The cable trunk of a robot needs an anchor point that comes away together with the connector box. Design the support that carries its clamp. Datum: midway between the rear pair of M4 standoffs on the box floor, x toward the robot. Standoffs stand at x = 0 and 26, y = ±18. The box ends at x = 37, and the support passes through an opening 168 wide whose lower edge lies 2 below the standoffs' tops. The clamp sits beyond it at x = 116: 30 long, 50 wide, held from above by two M6 screws at y = ±16.5 that need threads. Allow for a fitter pulling 100 N on the cables. Indoor, dry. 3,000 a year.

This is a short cantilever, and a flat plate resting on the standoffs does the job without a bend. Its underside clears the opening's lower edge by 2 mm. The clamp's nuts and screw ends reach 5 mm below the plate and would catch on that edge by 3 mm, so the box is drawn 50 mm off the robot, lifted 5 mm and only then drawn clear. It goes back the same way.

The clamp hangs 90 beyond the front standoffs. With 100 N on it, a plate 56 wide and 3 thick, less two 4.5 mm holes, sees 9,000 / (47 x 3² / 6) = 128 MPa, below the 140 or so at which DC01 yields. It bends by about 1 mm. A 2 mm plate would reach 287 MPa and stay bent.

The width gives the 50 mm clamp a full seat, and the plate runs from x = -8 to 134 to cover both ends. Four 4.5 mm holes take the M4 screws. Two 8.7 mm holes take M6 clinch nuts pressed in from below, because 3 mm of sheet is too thin to tap for M6. The plate is laser-cut and zinc-plated.

The part in CadQuery (millimetres):

```python
"""Trunk tongue.

The origin lies 266 from the brief's datum, toward the robot: the rear standoffs are at x = -266. Their tops are at z = 0."""

import math
import cadquery as cq


def ring(diameter, angles, centre=(0, 0)):
    return [(centre[0] + diameter / 2 * math.cos(math.radians(a)), centre[1] + diameter / 2 * math.sin(math.radians(a))) for a in angles]


def grid(us, vs):
    return [(u, v) for u in us for v in vs]


CLEAR = {3: 3.4, 4: 4.5, 5: 5.5, 6: 6.6, 8: 9, 10: 11, 12: 13.5, 16: 18.5}
CLINCH = {4: (5.4, 7.9, 2), 6: (8.7, 11, 4)}
TONGUE, TONGUE_THICK, TONGUE_MID, TONGUE_SCREWS = (142, 56, 6), 3, -203, grid((-266, -240), (-18, 18))
CLAMP = (50, 30, 36, 33)
BASE_CLAMP = (-150, 0)


def clamp_holes(centre, turn):
    return ring(CLAMP[3], (turn + 90, turn - 90), centre)


length, width, corner = TONGUE

result = (
    cq.Workplane("XY")
    .center(TONGUE_MID, 0)
    .rect(length, width)
    .extrude(TONGUE_THICK)
    .edges("|Z")
    .fillet(corner)
    .faces(">Z")
    .workplane(origin=(0, 0, 0))
    .pushPoints(TONGUE_SCREWS)
    .hole(CLEAR[4])
    .pushPoints(clamp_holes(BASE_CLAMP, 0))
    .hole(CLINCH[6][0])
)
```
